Here is the input gear of a 5:1 planetary reducer, 300 a year. It hangs from a motor coupling and drives three planets at once.

Take the coupling's lower face as datum. The coupling has a 14 mm bore (H5), 12 mm deep, with a keyway for a 5 × 5 × 10 key. The planets are module 1, 20°, 27 teeth, with their axes 22.5 mm from this gear's. Their teeth lie 2.1 to 16.9 mm below the datum, and a turning disc lies 18 mm below it. The gear is lowered into the planets from above, without sight.

It passes 7.2 N m, 21.5 N m at peak, in both directions, at up to 3,000 rpm. Each planet takes a third. It runs in grease for life, and its play shows in the slide's position.

With 27-tooth planets at 22.5 mm, the sun has 18 teeth, just above the 17 at which a standard hob starts to undercut. The teeth are 17 mm long. They cover the planets fully and stop 1 mm above the disc.

At peak each mesh carries 21.5 / 3 / 0.009 = 800 N, or about 800 / (14.8 × 0.31) = 174 MPa at the root. Each tooth also works against all three planets in turn, so I choose 16MnCr5, hobbed, case hardened and ground on the flanks.

The shank is ground to 14.03 mm, thinner than the 15.5 mm root circle, so the hob runs out over it and the tooth ends form the stop. The press fit is 0.018 to 0.034 mm tight. It should carry the peak by friction, and the key backs it up.

The lower tips are chamfered 1 mm to find the planets' gaps. Thinning each tooth by 0.015 mm keeps the play small.

The part in build123d (millimetres):

```python
"""Sun gear. The teeth's lower end lies at z = 0, the coupling's lower face at z = 17; the keyseat lies along x."""

import math
from build123d import *

EDGE = 0.5  # edge break and lead-in
PRESSURE_ANGLE, ROOT_ROUND = 20, 0.38  # ISO 53
GEAR_M = 1
SUN_TEETH = 18
BACKLASH = 0.015
TOOTH_LEAD = 1
SUN_W, SHANK_D, SHANK_L, SHANK_PRESS = 17, 14, 12, 0.03  # the press holds 35 N m or more, against a peak of 21.5
SUN_KEY_W = 5
SUN_KEY_L = 10
SUN_KEY_SUNK = 3
SUN_KEY_Z = SUN_W + SHANK_L / 2
BOTTOM = (Align.CENTER, Align.CENTER, Align.MIN)


def polar(radius, angle):
    return radius * math.cos(math.radians(angle)), radius * math.sin(math.radians(angle))


def broken(corners):
    """An outline of (r, z) corners; a third number chamfers that corner."""
    points = []
    for k, (r, z, *size) in enumerate(corners):
        if not size:
            points.append((r, z))
            continue
        for r2, z2, *_ in (corners[k - 1], corners[(k + 1) % len(corners)]):
            share = size[0] / math.hypot(r2 - r, z2 - z)
            points.append((r + (r2 - r) * share, z + (z2 - z) * share))
    return points


def half_section(corners):
    with BuildSketch(Plane.XZ) as section:
        with BuildLine():
            Polyline(broken(corners), close=True)
        make_face()
    return section.sketch


def flank(module, teeth, radii, backlash, helix=0):
    """Radius and half tooth angle along an involute flank, in the plane of rotation."""
    pitch_r = module * teeth / 2 / math.cos(math.radians(helix))
    pressure = math.atan(math.tan(math.radians(PRESSURE_ANGLE)) / math.cos(math.radians(helix)))
    base_r = pitch_r * math.cos(pressure)
    half = math.pi / (2 * teeth) - backlash / (2 * pitch_r) + math.tan(pressure) - pressure
    rolls = [math.acos(min(base_r / r, 1)) for r in radii]
    return [(r, math.degrees(half - math.tan(roll) + roll)) for r, roll in zip(radii, rolls)]


def gear_outline(module, teeth, backlash, helix=0):
    """Involute teeth with rounded roots; one tooth points along x."""
    pitch_r = module * teeth / 2 / math.cos(math.radians(helix))
    start = pitch_r - module * (0.55 if teeth < 20 else 0.75)
    side = flank(module, teeth, [start + (pitch_r + module - start) * k / 5 for k in range(6)], backlash, helix)
    step, root_r = 360 / teeth, pitch_r - 1.25 * module
    foot = side[0][1] + math.degrees(ROOT_ROUND * module / root_r)
    with BuildSketch() as outline:
        with BuildLine():
            for k in range(teeth):
                rise = [polar(r, k * step - a) for r, a in side]
                fall = [polar(r, k * step + a) for r, a in reversed(side)]
                Spline(rise)
                ThreePointArc(rise[-1], polar(pitch_r + module, k * step), fall[0])
                Spline(fall)
                root = CenterArc((0, 0), root_r, k * step + foot, step - 2 * foot)
                TangentArc(root @ 0, fall[-1], tangent=-(root % 0))
                TangentArc(root @ 1, polar(start, (k + 1) * step - side[0][1]), tangent=root % 1)
        make_face()
    return outline.sketch


def tip_lead(teeth, z, way):
    """The section that chamfers a spur gear's tips at its end face z; the teeth lie toward way."""
    r = GEAR_M * (teeth + 2) / 2
    return half_section([(r - 2 * TOOTH_LEAD, z - way * TOOTH_LEAD), (r + TOOTH_LEAD, z - way * TOOTH_LEAD), (r + TOOTH_LEAD, z + 2 * way * TOOTH_LEAD)])


def key_outline(floor, z, length, width):
    """A round-ended key along z, seen from +x."""
    with BuildSketch(Plane.YZ.offset(floor)) as outline:
        with Locations((0, z)):
            SlotOverall(length, width, rotation=90)
    return outline.sketch


SUN_KEY_FLOOR = SHANK_D / 2 - SUN_KEY_SUNK

with BuildPart() as sun:
    extrude(gear_outline(GEAR_M, SUN_TEETH, BACKLASH), SUN_W)
    with Locations((0, 0, SUN_W)):
        Cylinder((SHANK_D + SHANK_PRESS) / 2, SHANK_L, align=BOTTOM)
    chamfer(sun.edges().sort_by(Axis.Z)[-1], EDGE)
    revolve(tip_lead(SUN_TEETH, 0, 1), mode=Mode.SUBTRACT)
    extrude(key_outline(SUN_KEY_FLOOR, SUN_KEY_Z, SUN_KEY_L, SUN_KEY_W), SUN_KEY_W, mode=Mode.SUBTRACT)

result = sun.part
```
